- Anchors a flap servo in a pocket of a drone's foam wing or tail. Left and right pockets are mirror images.
- Datum: x from the plane of the servo's horn, y from midway between its lugs, z up from the middle of its thickness.
- Servo: x 4.5 to 32.5, y -15 to 15, 10 mm thick. Its lugs are 2 mm thick, z -1 to 1, with 2.3 mm holes at x 18, y ±18.6. They span x 13 to 23 and reach out to y ±21.4. It goes in and out from below.
- Pocket: x 4.4 to 35.1, y ±23.6, roof at z 5.1. It is open below and, beside the servo's output, toward the horn.
- A cover closes it from below, with its inner face at z -5.1. Its two posts, 6.6 mm across at the foot, reach up to the lugs at z -1, and the servo's M2x8 screws pass through them.
- At stall: 0.45 N m about the output and 50 N along y at the horn.
- Dust and damp. 8,000 a year.

Foam would crush under a servo's lugs, so the load must spread over the pocket's walls, and the servo must still come out. A PA6-GF30 frame is bonded in for good and the servo is screwed to it.

The lugs bear on a 1.6 mm plate. Across their 37.2 mm, the stall torque puts 0.45 / 0.0372 = 12 N on each. The 50 N at the horn puts more on them: 25 N each along y and, as the horn lies 18 mm from their holes, 50 x 18 / 37.2 = 24 N each along x, together 35 N. Two 6 mm bosses hold brass M2 inserts, so the screws can be undone many times. An insert 3 mm across and 4 mm long presses on the plastic with 35 / (3 x 4) = 3 MPa on average, which PA6-GF30 bears easily. Walls about 1.4 mm thick run down to the cover and give the adhesive its area.

The frame is a U, open toward the horn, and it is symmetrical about the middle of the lugs. Turned round, it fits the opposite hand, so one mould makes all 8,000. Its open ends stand 0.7 mm back from the pocket's wall, which leaves room for the gate's mark.

The model, in FreeCAD:

```python
"""Servo frame."""

import math
import FreeCAD as App
import Part
from FreeCAD import Vector

DRAFT = 1
GATE_RELIEF = 0.6  # room for a gate's vestige, where a piece is bonded into a pocket
SERVO_BOX, SERVO_T, SERVO_LUGS = (4.5, 32.5, -7, 23), 10, [(18, -10.6), (18, 26.6)]
SERVO_BAY = (4.5, 35, -15.5, 31.5)
SERVO_MIDDLE = 8


def outline(x0, x1, y0, y1, z, r):
    """A rectangular wire at z, its corners rounded."""
    up = Vector(0, 0, 1)
    return Part.Wire([
        Part.makeLine(Vector(x0 + r, y0, z), Vector(x1 - r, y0, z)),
        Part.makeCircle(r, Vector(x1 - r, y0 + r, z), up, 270, 360),
        Part.makeLine(Vector(x1, y0 + r, z), Vector(x1, y1 - r, z)),
        Part.makeCircle(r, Vector(x1 - r, y1 - r, z), up, 0, 90),
        Part.makeLine(Vector(x1 - r, y1, z), Vector(x0 + r, y1, z)),
        Part.makeCircle(r, Vector(x0 + r, y1 - r, z), up, 90, 180),
        Part.makeLine(Vector(x0, y1 - r, z), Vector(x0, y0 + r, z)),
        Part.makeCircle(r, Vector(x0 + r, y0 + r, z), up, 180, 270),
    ])


def tapered(x0, x1, y0, y1, z0, z1, r, taper):
    """A block with rounded corners that narrows from z0 toward z1."""
    d = (z1 - z0) * math.tan(math.radians(taper))
    return Part.makeLoft([
        outline(x0, x1, y0, y1, z0, r),
        outline(x0 + d, x1 - d, y0 + d, y1 - d, z1, r - d),
    ], True, True)


def bores(d, z0, z1, spots):
    return [Part.makeCylinder(d / 2, z1 - z0, Vector(x, y, z0)) for x, y in spots]


def bosses(d, z0, z1, spots, draft=DRAFT):
    """Round features that are d across at z0 and narrow toward z1."""
    tip = d / 2 - (z1 - z0) * math.tan(math.radians(draft))
    return [Part.makeCone(d / 2, tip, z1 - z0, Vector(x, y, z0)) for x, y in spots]


def blunted(solid, r, z):
    """The solid with a radius round its top at z. Cut from a piece, it leaves a round inside corner."""
    return solid.makeFillet(r, [e for e in solid.Edges if abs(e.CenterOfMass.z - z) < 0.01])


BAY_HALF, LUG_SPOTS = SERVO_BAY[3] - SERVO_MIDDLE, [(x, y - SERVO_MIDDLE) for x, y in SERVO_LUGS]

x0, x1, low = SERVO_BAY[0] + GATE_RELIEF, SERVO_BAY[1], -SERVO_T / 2 - 0.1
frame = tapered(x0, x1, -BAY_HALF, BAY_HALF, low, 2.6, 1, 0.6)
frame = frame.multiFuse(bosses(6, 1, SERVO_T / 2, LUG_SPOTS)).removeSplitter()

room = tapered(0, x1 - 1.5, 1.4 - BAY_HALF, BAY_HALF - 1.4, low, 1, 1, 0.6)
frame = frame.cut(blunted(room, 0.7, 1))

servo = Part.makeBox(
    SERVO_BOX[1] + 0.3,
    SERVO_BOX[3] - SERVO_BOX[2] + 0.4,
    5,
    Vector(0, SERVO_BOX[2] - SERVO_MIDDLE - 0.2, 0),
)
frame = frame.cut(servo)

for bore in bores(3, 0, SERVO_T, LUG_SPOTS):  # for M2 heat-set inserts
    frame = frame.cut(bore)

result = frame.removeSplitter()
Part.show(result)
```
